A robot's electronics bay hangs beside its central frame and carries a shoulder drive at its outer end. This plate closes one face of the bay and ties that end to the frame.

Positions are (outward from the robot's middle, down from the deck's underside), in mm:
- Frame upright, 92 to 120 out: M6 at (106, 13), (106, 39), (106, 277), (106, 304).
- Cross-bridge: M5 at (131, 29). Shelf: M5 at (288, 194). Board spacer: M4 at (302, 115).
- Lifting eye on the outer face: M6 at (208, 14), (312, 34).
- Deck, from above: M5 at 222 and 297 out, 5 behind the inner face.
- End wall, at 325 out: M5 at 63 and 171 down, 7 from the inner face.

The shoulder loads the outer end with 940 N, up or down. A hand needs a 130 × 100 opening to the boards. Low mass matters. Two a year.

The plate works as a bracket 325 mm out from the robot's middle, with a hole where the hand goes. I mill it from 6061 as a triangle: a 51 mm strip under the deck, a post at the outer end, and a brace that runs back to the upright's lower screws.

The strip alone would carry 940 N × 184 mm over its pocketed section of 2,650 mm³, about 65 MPa. It is strong enough; the brace is there to keep the shoulder from sagging and springing.

The plate is 10 mm thick. Pockets in its back leave a 2.5 mm skin, with full thickness kept around the screws. Along the outer end a rim adds 4 mm, so the end wall's M5 threads sit in the middle of 14 mm. Away from those threads the rim is 7 mm wide, and it runs straight down to the bottom edge: turned in along that edge, with blocks like those at the threads, it would weigh 9 g more and hold no further screw. Screws to upright, bridge, shelf and spacer are countersunk, so their heads don't stand out. All the milling is done from two faces, and the edges are tapped in a jig.

The part in CadQuery (millimetres):

```python
"""Bay plate left."""

import math
import cadquery as cq

CLEARANCE = {3: 3.4, 4: 4.5, 5: 5.5, 6: 6.6, 8: 9, 10: 11, 12: 13.5}
PITCH = {3: 0.5, 4: 0.7, 5: 0.8, 6: 1, 8: 1.25, 10: 1.5, 12: 1.75}
SUNK_HEAD = 2.24  # diameters across
DECK_X, DECK_T = 340, 16
DECK_SKIN = 2.5  # over the pockets
FRAME_Y = 108  # outer faces of the uprights
BAY_T, BAY_RIM = 10, 4
DECK_Y = FRAME_Y + BAY_T
UPRIGHT_X0, UPRIGHT_X1 = 92, 120
WALL_X = 325
BAY_BOTTOM, BAY_STRIP = -235, -51
WINDOW_X, WINDOW_BOTTOM = 277, -174
BRACE_TOP, BRACE_BOTTOM, BRACE_X = -265, -315, 128
BRACE_ROOT = 262
RIM_X, BOSS_X, BOSS_HALF = 318, 302, 10
SIDE_BOSSES = (-63, -171)
AMP_SHELF_TOP = -189
AMP_SHELF_T = 10
BAY_BOARD_AT = (249, -80, -115)
BAY_BOARD_HOLES = ((-52, -23, 3.2), (-52, 23, 3.2), (53, 0, 4.3))


def front(y):
    """Workplane (x, z) at y; it extrudes toward -y."""
    return cq.Workplane("XZ", origin=(0, y, 0))


def countersunk(body, places, d):
    """Clearance holes with their countersinks, from the plate's outer face."""
    return body.copyWorkplane(front(-DECK_Y)).pushPoints(places).cskHole(CLEARANCE[d], SUNK_HEAD * d, 90)


def tap(body, plane, places, d, length, grip):
    """Blind tapped holes; grip is what lies between a screw's seat and the thread."""
    depth = math.ceil(length - grip + 2 * PITCH[d])
    body = body.copyWorkplane(plane).pushPoints(places).hole(d, depth)
    return body.copyWorkplane(plane).pushPoints(places).hole(d - PITCH[d], depth + 2 * PITCH[d])


UPRIGHT_MID = (UPRIGHT_X0 + UPRIGHT_X1) / 2
BAY_TO_UPRIGHT = [(UPRIGHT_MID, z) for z in (-13, -39, -277, -304)]
BAY_TO_BRIDGE = [(131, -29)]
BAY_TO_SHELF = [(288, AMP_SHELF_TOP - AMP_SHELF_T / 2)]
SPACER_AT = (BAY_BOARD_AT[0] + BAY_BOARD_HOLES[2][0], BAY_BOARD_AT[2])
LIFT_SCREWS = [(208, -14), (312, -34)]
WALL_TO_BAY = [(-FRAME_Y - (BAY_T + BAY_RIM) / 2, z) for z in SIDE_BOSSES]
DECK_TO_BAY = [(x, -FRAME_Y - BAY_T / 2) for x in (222, 297)]
BAY_POCKETS = (  # in its back
    ((141, -5), (198, -5), (198, -46), (141, -46)),
    ((230, -5), (289, -5), (289, -20), (302, -20), (302, -46), (218, -46), (218, -20), (230, -20)),
    ((282, -74), (320, -74), (320, -106), (282, -106)),
    ((282, -124), (320, -124), (320, -161), (282, -161)),
    ((270, -204), (320, -204), (320, -230), (270, -230)),
    ((132, -269), (265, -188), (265, -227), (132, -307)),
)

r = 3.5  # the rim's inside corners

plate = (
    front(-FRAME_Y)
    .polyline([
        (UPRIGHT_X0, 0),
        (WALL_X, 0),
        (WALL_X, BAY_BOTTOM),
        (BRACE_ROOT, BAY_BOTTOM),
        (BRACE_X, BRACE_BOTTOM),
        (UPRIGHT_X0, BRACE_BOTTOM),
        (UPRIGHT_X0, BRACE_TOP),
        (BRACE_X, BRACE_TOP),
        (WINDOW_X, WINDOW_BOTTOM),
        (WINDOW_X, BAY_STRIP),
        (UPRIGHT_X0, BAY_STRIP),
    ])
    .close()
    .extrude(BAY_T)
)
for x, z, radius in (
    (BRACE_ROOT, BAY_BOTTOM, 10),
    (BRACE_X, BRACE_BOTTOM, 10),
    (BRACE_X, BRACE_TOP, 20),
    (WINDOW_X, WINDOW_BOTTOM, 36),
    (WINDOW_X, BAY_STRIP, 40),
):
    corner = cq.selectors.NearestToPointSelector((x, -FRAME_Y - BAY_T / 2, z))
    plate = plate.edges("|Y").edges(corner).fillet(radius)

upper, lower = SIDE_BOSSES
rim = (
    front(-DECK_Y)
    .polyline([
        (WALL_X, upper + BOSS_HALF),
        (BOSS_X, upper + BOSS_HALF),
        (BOSS_X, upper - BOSS_HALF),
        (RIM_X, upper - BOSS_HALF),
        (RIM_X, lower + BOSS_HALF),
        (BOSS_X, lower + BOSS_HALF),
        (BOSS_X, lower - BOSS_HALF),
        (RIM_X, lower - BOSS_HALF),
        (RIM_X, BAY_BOTTOM),
        (WALL_X, BAY_BOTTOM),
    ])
    .close()
    .extrude(BAY_RIM)
    .edges("|Y")
    .edges("not (>X or <Z)")
    .fillet(r)
)
plate = plate.union(rim)

for pocket in BAY_POCKETS:
    plate = plate.cut(
        front(-FRAME_Y).polyline(pocket).close().extrude(BAY_T - DECK_SKIN).edges("|Y").fillet(5.5)
    )

plate = countersunk(plate, BAY_TO_UPRIGHT, 6)
plate = countersunk(plate, BAY_TO_BRIDGE + BAY_TO_SHELF, 5)
plate = countersunk(plate, [SPACER_AT], 4)
plate = plate.copyWorkplane(front(-DECK_Y)).pushPoints(LIFT_SCREWS).hole(6)
plate = tap(plate, cq.Workplane("YZ", origin=(WALL_X, 0, 0)), WALL_TO_BAY, 5, 20, DECK_X - WALL_X - 5.5)
plate = tap(plate, cq.Workplane("XY"), DECK_TO_BAY, 5, 25, DECK_T)

result = plate.mirror("YZ")
```
